In a 3D printer's head a sprung lever presses 1.75 mm filament against a toothed gear of 10.8 mm diameter, and a thumb must be able to open it. The origin is the gear's axis at the mounting wall, x forward, y up, z away from the wall. The lever swings on a fixed 4.94 mm bush at (-15.5, 15.5), between a shoulder at z 0.2 and a washer at z 12.9. It carries a ball bearing 10 x 3 x 4 mm at (-11.5, 0), centred on z 8, with a 0.5 mm washer behind it and an M3 screw. The filament comes down at x -6, z 8. A 6 mm spring pushes up with 23 N at x 10, z 8, y 11, and an M3 screw through it stops the lever with its head at y 21. Behind the lever stands a flange, its face at x -21.6 and its top at y 11.5. The motor beside it runs warm. Five a year.

The load never rests and the motor is warm, so a plastic lever would creep and lose grip. It is milled from aluminium, then tumbled and anodised.

The shape is an L. A beam 10 mm high fills the space between spring and stop head, and a leg goes down to the bearing. Spring and bearing lie 25.5 and 15.5 mm from the pivot, so the filament is pressed with 23 x 25.5 / 15.5 = 38 N.

The beam is 12.5 mm thick, which leaves 0.2 mm of play on the bush. The leg is cut down to 5.3 mm: 0.2 + 5.3 + 0.5 + 2 puts the bearing's middle at z 8, on the filament. The leg's front edge stays 2.1 mm off the gear.

The filament passes a 2.5 mm hole through the beam, and the stop screw a 4.5 mm one, with room to swing. The beam runs on to x 32, so a thumb has 19 mm beyond the screw's head. Pressed down, the lever turns 4° before the leg's heel meets the flange, and the gap between bearing and gear opens to 2.2 mm.

The model, in FreeCAD:

```python
"""Feeder lever. Its back lies on z = 0 here, which is 0.2 out from the mounting wall."""

import FreeCAD as App
import Part
from FreeCAD import Vector

LEFT, UP = Vector(0, -1, 0), Vector(0, 0, 1)
MOTOR_PITCH = 31
HOLE = MOTOR_PITCH / 2
FEED_HALF = 21
FILAMENT_X, FILAMENT_OUT = -6, 8
FEED_BASE_H = 10
ROLLER_X = -11.5
LEVER_T = 12.5
LEVER_LEG_T = 5.3
LEVER_BOSS_R = 5.5
LEVER_LIFT = 0.2
LEVER_HEEL, LEVER_TIP = (-20.2, -4), 32  # the tip leaves a thumb 19 beyond the stop screw's head
PIVOT_D = 5
FEED_SPRING_X = 10


def block(x0, x1, y0, y1, z0, z1):
    return Part.makeBox(x1 - x0, y1 - y0, z1 - z0, Vector(x0, y0, z0))


def bore(at, way, d, depth):
    return Part.makeCylinder(d / 2, depth, Vector(*at), way)


def upright_edges(shape):
    return [e for e in shape.Edges if abs(e.CenterOfMass.z - LEVER_T / 2) < 0.01]


def lever_blank():
    under, (heel, heel_y) = FEED_HALF - FEED_BASE_H, LEVER_HEEL
    points = [(-HOLE - LEVER_BOSS_R, FEED_HALF), (-HOLE - LEVER_BOSS_R, under + 1), (heel + 1, under - 3), (heel, heel_y), (ROLLER_X + 4, heel_y),
              (ROLLER_X + 4, under), (LEVER_TIP, under), (LEVER_TIP, FEED_HALF)]
    outline = Part.makePolygon([Vector(x, y, 0) for x, y in points + points[:1]])
    blank = Part.Face(outline).extrude(UP * LEVER_T)
    corners = [e for e in upright_edges(blank)
               if e.CenterOfMass.x < -HOLE - 1 and abs(e.CenterOfMass.y - FEED_HALF) < 0.01]
    blank = blank.makeFillet(LEVER_BOSS_R - 0.5, corners)
    corners = [e for e in upright_edges(blank)
               if abs(e.CenterOfMass.x - ROLLER_X - 4) < 0.01
               or abs(e.CenterOfMass.x - LEVER_TIP) < 0.01
               or abs(e.CenterOfMass.y - under + 3) < 0.01]
    return blank.makeFillet(2.2, corners)


under = FEED_HALF - FEED_BASE_H
lever = lever_blank()
lever = lever.cut(block(-FEED_HALF - 1, 0, LEVER_HEEL[1], under, LEVER_LEG_T, LEVER_T)).removeSplitter()
lever = lever.cut(bore((-HOLE, HOLE, 0), UP, PIVOT_D, LEVER_T))
lever = lever.cut(bore((ROLLER_X, 0, 0), UP, 3, LEVER_LEG_T))
lever = lever.cut(bore((FILAMENT_X, FEED_HALF, FILAMENT_OUT - LEVER_LIFT), LEFT, 2.5, FEED_BASE_H + 3))
lever = lever.cut(bore((FEED_SPRING_X, FEED_HALF, FILAMENT_OUT - LEVER_LIFT), LEFT, 4.5, FEED_BASE_H))

result = lever.removeSplitter()
Part.show(result)
```
